- One of two shells that make a toy robot's posable arm, split on a flat vertical seam. The same shell serves as the back of the left arm and the front of the right one: 200,000 a year.
- Datum: centre of the shoulder ball, x outward, z up, mm.
- Ball: 7.2 across, on a stud that enters from the body side along a line 22° off level, lower at the body. The stud's neck is 4.2 across, and its collar is 6.4 across and starts 4.5 from the centre. The arm must swing about 20° forward and back on it, 12° up and 6° down, and turn 100° either way about the stud.
- An O-ring, 3 bore and 1 cord, presses the ball from the side away from the stud, 3.3 from the centre.
- Mating shell: holes 1.7 across and 2.2 deep, at 8.8 and 24.8 along a line that starts 1.1 above the datum and droops 27°.
- The arm may reach 37 from the datum.
- Look: shoulder pad with a pointed flap, slim upper arm, thick cuffed forearm, closed fist.
- Loads: a child's tugs, and drops from 850 mm.

The seam runs through the ball's centre, so each shell holds half a socket, 7.3 mm across, with half the O-ring's seat behind it. The mouth opens as a cone of 61° half angle, which lets the stud swing while the lip still holds the ball.

Two pins, 1.6 mm across and 1.8 mm long, find the holes of the mating shell, and cement closes the seam. ABS suits that, and it needs no welding.

Forearm, cuff and fist are cored so that they do not sink. The slim upper arm stays solid, because it is the weak section in bending. Toys are commonly tested with a pull of about 70 N, also across a limb. An upper arm 5.2 mm round would look slimmer, but it gives 13.8 mm³, and at 45 MPa with a 22 mm lever it breaks at about 28 N across the fist: it bears only 40% of that pull and can snap in a child's hand. So the upper arm is 7.2 mm round, which gives 36.6 mm³ and about 75 N. That leaves little to spare, and its price is 3.6 mm of solid ABS in each shell, which may sink a little. The mating shell's designer is asked for the same 7.2 mm.

The stud must bear the same pull. With a 28 mm lever, 70 N gives 1960 N mm at the ball. If the stud's neck took all of it, its 7.3 mm³ would see 270 MPa; the collar spares it a part, but acetal bears only about 65 MPa. The stud's designer is therefore asked to keep the shape and make it of die-cast zinc ZP5, which breaks at about 330 MPa, and the torso's designer to make the stud's seat bear about 2.3 N m.

One point is open. At its stop the arm pries on the collar's edge, 5.5 mm from the ball's centre, so that 70 N at the fist presses that edge with about 360 N. At the upper stop the pull itself adds to this, and the ball presses against the socket's lip with about 430 N. No sum here shows that the lip holds, so the first mouldings must be pulled that way at every stop. If it fails, the ball and pad must grow or the arm must swing less, and the lead engineer must choose, since the brief sets both.

Every face opens toward or away from the seam, so a plain two-plate tool makes it.

The part in CadQuery (millimetres):

```python
"""Arm pin half. The back of the left arm and the front of the right one."""

import math
import cadquery as cq

PLAY = 0.2  # running fit between mouldings
DOWEL_D = 1.6
STUD_TILT = 22
BALL_D = 7.2
SOCKET_MOUTH, SOCKET_DIP = 61, 13  # the mouth's half angle, and how far it points under the stud
RING_BORE, RING_CORD, RING_SQUEEZE = 3, 1, 0.25  # an O-ring presses the ball against the socket's lip, so that the arm stays as set
RING_AT = math.sqrt((BALL_D / 2 + RING_CORD / 2 - RING_SQUEEZE) ** 2 - ((RING_BORE + RING_CORD) / 2) ** 2)
PAD_R, FLAP_H, FLAP_R = 6.3, 0.3, 7.4
FLAP_TIP, PAD_INNER, PAD_OUTER = (0.6, -6), (-6.6, 1.2), (7, 2.4)
ARM_RISE, ARM_DROOP, CUFF_DROOP = 1.1, 27, 18.5
UPPER_ARM_R, ELBOW, FOREARM_END, FOREARM_R, WRIST_R = 3.6, 7.7, 24.4, 6.3, 3.4  # the upper arm is solid, and bears a pull of 70 N across the fist
FIST, FIST_END, FIST_R = 25.2, 30.8, 5.2
CUFF_R, CUFF_END_R, CUFF_FROM, CUFF_TO, CUFF_EDGE_R, RIVET, RIVET_D = 4.5, 6.1, 14.3, 22, 0.6, (12.3, -0.9), 3
ARM_WALL, ARM_DOWELS, ARM_DOWEL_L = 1.3, (8.8, 24.8), 1.8


def outline(plane, *points):
    """A flat face through points (u, v); a third number rounds that corner."""
    corners = [plane.toWorldCoords(p[:2]) for p in points]
    face = cq.Face.makeFromWires(cq.Wire.makePolygon(corners, close=True))
    for corner, point in zip(corners, points):
        if len(point) > 2:
            face = face.fillet2D(point[2], [min(face.Vertices(), key=lambda v: (v.Center() - corner).Length)])
    return face


def turned(plane, *points):
    """An outline turned about the plane's x axis."""
    return cq.Solid.revolve(outline(plane, *points), 360, plane.origin, plane.origin + plane.xDir)


def post(tip, root, d, draft):
    """A post: d across at its tip, and wider toward its root."""
    way = cq.Vector(root) - cq.Vector(tip)
    return cq.Solid.makeCone(d / 2, d / 2 + way.Length * math.tan(math.radians(draft)), way.Length, cq.Vector(tip), way)


def arm_plane(droop=ARM_DROOP, along=0.0):
    """With x along the forearm, from over the shoulder ball, and z toward the front."""
    origin = cq.Vector(0, 0, ARM_RISE) + cq.Vector(math.cos(math.radians(ARM_DROOP)), 0, -math.sin(math.radians(ARM_DROOP))) * along
    return cq.Plane(origin, xDir=(math.cos(math.radians(droop)), 0, -math.sin(math.radians(droop))), normal=(0, -1, 0))


def pad_wedge():
    """The V in which the shoulder pad ends below, a little narrower toward the front."""
    tip, inner, outer = cq.Vector(*FLAP_TIP), cq.Vector(*PAD_INNER), cq.Vector(*PAD_OUTER)
    corners = [(*FLAP_TIP, 1.4), (tip + (outer - tip) * 1.6).toTuple()[:2], (0, 14), (tip + (inner - tip) * 1.6).toTuple()[:2]]
    return cq.Solid.extrudeLinear(outline(cq.Plane.named("XZ"), *corners), cq.Vector(0, -8, 0), 2)


def arm_skin():
    """The front half of an arm, solid, from the middle of the shoulder ball."""
    # shoulder pad, and its pointed flap
    flap = cq.Workplane("XZ").sphere(PAD_R + FLAP_H, angle1=0).intersect(
        post((FLAP_TIP[0], -8, FLAP_TIP[1]), (FLAP_TIP[0], -3, FLAP_TIP[1]), 2 * FLAP_R - 1, 12))
    pad = cq.Workplane("XZ").sphere(PAD_R, angle1=0).union(flap).intersect(pad_wedge())

    forearm = turned(arm_plane(), (2, 0), (2, UPPER_ARM_R), (ELBOW + 1, UPPER_ARM_R), (ELBOW + 1.5, 3.5), (CUFF_FROM, 4.3, 20), (FOREARM_END - 1.2, FOREARM_R + 0.3, 1.6),
                     (FOREARM_END, WRIST_R), (FIST, WRIST_R), (FIST + 0.4, FIST_R + 0.15, 0.7), (FIST_END - 0.2, FIST_R - 0.6, 4.3), (FIST_END, 0))

    # the cuff over the forearm, which ends on a slant
    slant = CUFF_TO - CUFF_FROM
    slanted = cq.Solid.extrudeLinear(
        outline(arm_plane(), (0, -10), (CUFF_FROM - slant / 2, -10), (CUFF_TO + slant / 2, 12), (0, 12)), cq.Vector(0, -8, 0), 4)
    cuff = (
        cq.Workplane(obj=turned(arm_plane(CUFF_DROOP, ELBOW), (-0.2, 0), (0.15, CUFF_R + 0.2, 0.8), (3.6, CUFF_END_R - 0.35, 6), (15, CUFF_END_R + 0.05), (15, 0)))
        .intersect(slanted)
        .edges()
        .filter(lambda e: e.geomType() != "CIRCLE" and e.Center().y < -1)
        .fillet(CUFF_EDGE_R)
    )

    # round mark at the elbow
    rivet = cq.Workplane(arm_plane()).workplane(offset=CUFF_END_R - 0.9).center(*RIVET)
    recess = cq.Solid.makeCone(RIVET_D / 2 - 0.2, RIVET_D / 2 + 0.8, 2, rivet.plane.origin, rivet.plane.zDir)

    front = cq.Workplane("XZ").box(100, 100, 50, centered=(True, True, False))
    return (
        pad.union(forearm)
        .union(cuff)
        .intersect(front)
        .cut(recess)
        .union(rivet.workplane(offset=-0.7).sphere(RIVET_D / 2 - 0.25))
    )


def socket_plane():
    """With x out of the socket's mouth."""
    angle = math.radians(STUD_TILT + SOCKET_DIP)
    return cq.Plane((0, 0, 0), xDir=(-math.cos(angle), 0, -math.sin(angle)), normal=(0, -1, 0))


def socket_mouth():
    """The cone in which the stud swings."""
    reach = 9
    return turned(socket_plane(), (0, 0), (reach, reach * math.tan(math.radians(SOCKET_MOUTH))), (reach, 0))


def arm_half():
    floor, r = -RING_AT - RING_CORD / 2, RING_BORE / 2 + RING_CORD + 0.1
    return (
        arm_skin()
        .cut(socket_mouth())
        .cut(cq.Workplane("XZ").sphere((BALL_D + PLAY / 2) / 2, angle1=0))
        .cut(turned(socket_plane(), (floor, 0), (floor, r), (-1, r), (-1, 0)))  # the O-ring's seat
        # forearm, cuff and fist are hollow
        .cut(turned(arm_plane(), (ARM_DOWELS[0] + 1.7, 0), (ARM_DOWELS[0] + 2, 2.3), (FOREARM_END - 2.3, FOREARM_R - ARM_WALL, 0.8), (FOREARM_END - ARM_WALL, 0)))
        .cut(turned(arm_plane(CUFF_DROOP, ELBOW), (3, 0), (3.3, 3.1), (5, 3.6), (11.2, 3.6), (11.5, 0)).translate(cq.Vector(0, 0, 0.8)))
        .cut(turned(arm_plane(), (FIST + ARM_WALL, 0), (FIST + ARM_WALL + 0.3, FIST_R - ARM_WALL), (FIST_END - ARM_WALL - 0.2, FIST_R - ARM_WALL - 0.4, 2.6), (FIST_END - ARM_WALL, 0)))
    )


# moulded pins with a lead-in
dowels = (
    cq.Workplane(arm_plane())
    .pushPoints([(along, 0) for along in ARM_DOWELS])
    .circle(DOWEL_D / 2)
    .extrude(ARM_DOWEL_L)
    .edges("<Y")
    .chamfer(0.3)
)

result = arm_half().mirror("XZ").union(dowels)
```
